Background: a cargo drone's flight controller and radios sit on its upper deck, over two wiring hatches. They should come off together, on one carrier.

Datum: centre of the deck, x across, y along.
- Deck: M4 threads at x ±66, y ±140. Hatches 140 × 86 mm, centred at y ±75.
- A screw head, 10.5 mm wide and 3.3 high, stands on the deck at the centre.
- Flight board, 90 × 84 mm, at the centre on four dampers with M3 studs at x ±40, y ±37. The studs are 6 mm long and take nuts.
- Radio 90 × 56 mm at y −115; receivers 70 × 48 at y 102 and 30 × 50 at x −54, y 105. All are taped down.
- Leads rise from both hatches to the board's front and rear edges.
- Room inside the cover: 165 × 335 mm.
- Load about 0.3 kg, at up to 2.6 g. Quantity: 60 a year.

Everything mounts on one level, so a flat plate is enough. I laser-cut it from 2 mm 6061 and anodise it. The load is only 0.3 × 9.81 × 2.6 = 8 N, and the deck supports the plate round the hatches.

At 160 × 320 mm it laps the hatches by 10 mm at the sides and stays inside the cover. Four 4.5 mm holes meet the deck's threads. The four 3.4 mm damper holes lie over the hatches, so their nuts hang free below the plate.

Two slots of 84 × 26 mm at y ±60 let the leads up. Each fits between the board's edge at 42 mm and the nearest box at 78, and is nearly as wide as the board. A 14 mm hole in the middle clears the screw head, which stands higher than the plate is thick.

CAD program (FreeCAD, mm):

```python
"""Avionics tray. Covers the hatches and carries the flight controller and radios."""

import math
import FreeCAD as App
import Part
from FreeCAD import Vector


def sin(degrees):
    return math.sin(math.radians(degrees))


def cos(degrees):
    return math.cos(math.radians(degrees))


def four(x, y):
    return [(x, y), (-x, y), (-x, -y), (x, -y)]


def ring(radius, count, first=0):
    return [(radius * cos(first + 360 * k / count), radius * sin(first + 360 * k / count)) for k in range(count)]


CLEARANCE = {3: 3.4, 4: 4.5, 5: 5.5, 6: 6.6, 8: 8.5, 12: 12.5}
POST_HOLE = 14  # clears the screw head at the deck's centre
FLIGHT_HOLES = four(40, 37)
TRAY, TRAY_T, TRAY_SCREWS, TRAY_SLOT, TRAY_SLOT_Y = (160, 320), 2, four(66, 140), (84, 26), 60


def disc(d, z0, z1, at=((0, 0),)):
    return [Part.makeCylinder(d / 2, z1 - z0, Vector(x, y, z0)) for x, y in at]


def rounded_box(size, radius, at=(0, 0)):
    corner = Vector(at[0] - size[0] / 2, at[1] - size[1] / 2, 0)
    box = Part.makeBox(size[0], size[1], size[2], corner)
    upright = [e for e in box.Edges if abs(e.CenterOfMass.z - size[2] / 2) < 1e-6]
    return box.makeFillet(radius, upright)


tray = rounded_box((*TRAY, TRAY_T), 20)
cutters = disc(CLEARANCE[4], 0, TRAY_T, TRAY_SCREWS)
cutters += disc(CLEARANCE[3], 0, TRAY_T, FLIGHT_HOLES)
cutters += disc(POST_HOLE, 0, TRAY_T)
for at in ring(TRAY_SLOT_Y, 2, 90):
    cutters.append(rounded_box((*TRAY_SLOT, TRAY_T), 8, at=at))

result = tray.cut(cutters)
Part.show(result)
```
